To keep splashes and fingers away from a sterile water outlet, we want a guard round it that users push on and pull off by hand.

The outlet's seat is 11.7 mm across and 6 mm long, below a shoulder 14 mm wide; take that shoulder as datum. An O-ring in the middle of the seat stands out to 12.3 mm across and does the holding. Below the seat a hose barb carries on, ending 20 mm under the shoulder. People must be able to watch the water leave.

The outlet swings past the machine's front, so stay within 38 mm of its axis. Vessels stand below, and the bench is 196 mm under the shoulder; leave at least 140 mm free. Aim for a push of around 10 N. It gets wet and is wiped. Yearly need: 2,000.

Seeing the water means a clear part, so it is polycarbonate from a polished mould. The gate sits at the rim, away from the view of the outlet.

The dome is 57 mm across and 41 mm high with 1.6 mm walls. The barb's tip ends 21 mm inside the rim, where a stray finger or splash is less likely to reach it. Below the rim 155 mm stay free.

The hub's hole is 11.94 mm at the narrow end and 6 mm deep, to match the seat. It presses the O-ring in by about 0.15 mm all round, enough to grip and light enough to pull off by hand. I expect about 8 N, to be tested. A cone at the mouth, 12.9 mm wide, leads the ring in without cutting it.

The large radius at the shoulder leaves no corner there for water to collect in. One sharp corner remains inside, where the hub meets the dome's top, 4.4 mm above the hub's lower end. Drops can cling there, so the cloth must reach it. All faces draw in one direction, so two mould halves are enough.

The model, in FreeCAD:

```python
"""Bell."""

import math
import FreeCAD as App
import Part
from FreeCAD import Vector

Z = Vector(0, 0, 1)
BELL_D = 57
BELL_H = 41
BELL_SEAT = 12
BELL_HUB = 6


def slope(degrees):
    return math.tan(math.radians(degrees))


def peg(at, way, d, length, draft):
    """A round peg or hole, which narrows by its draft."""
    return Part.makeCone(d / 2, d / 2 - length * slope(draft), length, at, way)


def bell_dome(inset=0, past=0):
    r = BELL_D / 2 - inset
    bottom = -BELL_H - past
    radius = 19 - inset

    # The shoulder arc is tangent to the flat top and the sloping wall
    lean = math.atan2(1, -inset - bottom)
    half = (math.pi / 2 - lean) / 2
    t = radius * math.tan(half)
    x = r - 1 - t
    arc_top = Vector(x, 0, -inset)
    arc_mid = Vector(x + radius * math.sin(half), 0, -inset - radius + radius * math.cos(half))
    arc_end = Vector(r - 1 + t * math.sin(lean), 0, -inset - t * math.cos(lean))

    low = Vector(0, 0, bottom)
    rim = Vector(r, 0, bottom)
    top = Vector(0, 0, -inset)
    side = Part.Wire([
        Part.LineSegment(low, rim).toShape(),
        Part.LineSegment(rim, arc_end).toShape(),
        Part.Arc(arc_end, arc_mid, arc_top).toShape(),
        Part.LineSegment(arc_top, top).toShape(),
        Part.LineSegment(top, low).toShape(),
    ])
    return Part.Face(side).revolve(Vector(0, 0, 0), Z, 360)


bell = bell_dome()
bell = bell.cut(bell_dome(1.6, 1))
bell = bell.fuse(peg(Vector(0, 0, -1), -Z, BELL_SEAT + 3, BELL_HUB - 1, 1.5))
bell = bell.cut(peg(Vector(0, 0, 0), -Z, BELL_SEAT - 0.06, BELL_HUB, -0.6))
bell = bell.cut(peg(Vector(0, 0, 0), -Z, BELL_SEAT + 0.9, 2, 15))

result = bell.removeSplitter()
Part.show(result)
```
